A tube mixer's crank carries its tray round a small circle at up to 2,500 rpm. This part balances the tray and a usual load. Datum: shaft axis at the underside of the crank's flange, with the crank pin towards +x; mm.

- Imbalance needed: about 4,500 g mm, towards -x.
- The flange is 50 across and 4 thick, with countersunk holes for M4 screws at (-13.4, ±13.4).
- Below it runs a 26 mm neck, centred on the axis. A set screw enters the neck from +x, 5 below the flange, and must stay within reach.
- The fixed motor plate lies 10 below the flange. Screw heads on it begin 57.6 from the axis.
- Crank and motor are already in place when this part is fitted.
- It runs dry, inside the case, for 5,000 hours.
- 1,200 are needed a year.

Only mass on the -x side helps, so the shape is a half ring. It also slides in sideways under the flange once the crank is fitted, and leaves the set screw free.

With 48 mm outer radius, 13.5 mm inner radius and 8 mm thickness in steel, the imbalance is 2/3 x (48³ - 13.5³) x 8 x 0.00785 = 4,530 g mm, or about 4,500 after the screw holes. A flat aluminium plate could not do it: even 10 mm high and 57 mm in radius, it gives about 3,300.

The part clears the neck by 0.5 mm, the motor plate by 2 mm and the screw heads by 9.6 mm.

At 2,500 rpm it pulls outwards with 0.0045 kg m x (262 rad/s)² = 309 N, about 155 N for each M4 screw. The threads use the full 8 mm.

S235 plate is laser cut, then the two holes are drilled and tapped. The four inner and outer corners are rounded to 2 mm.

The part in CadQuery (millimetres):

```python
"""Counterweight, standing on z = 0. Its top, at z = 8, bears on the flange's underside, where the brief has its datum."""

from math import cos, radians, sin
import cadquery as cq

NECK_D = 26
WEIGHT_R, WEIGHT_T = 48, 8  # 4500 g mm: the tray and 1.3 kg, a full rack of the largest tubes; a sensor on the mixer's control board guards against heavier loads
WEIGHT_SCREWS = [(19 * cos(radians(a)), 19 * sin(radians(a))) for a in (135, 225)]

bore_r = NECK_D / 2 + 0.5

weight = (
    cq.Workplane("XY")
    .moveTo(0, WEIGHT_R)
    .threePointArc((-WEIGHT_R, 0), (0, -WEIGHT_R))
    .lineTo(0, -bore_r)
    .threePointArc((-bore_r, 0), (0, bore_r))
    .close()
    .extrude(WEIGHT_T)
    .edges("|Z")
    .fillet(2)
    .faces(">Z")
    .workplane(origin=(0, 0, 0))
    .pushPoints(WEIGHT_SCREWS)
    .hole(4)
)

result = weight
```
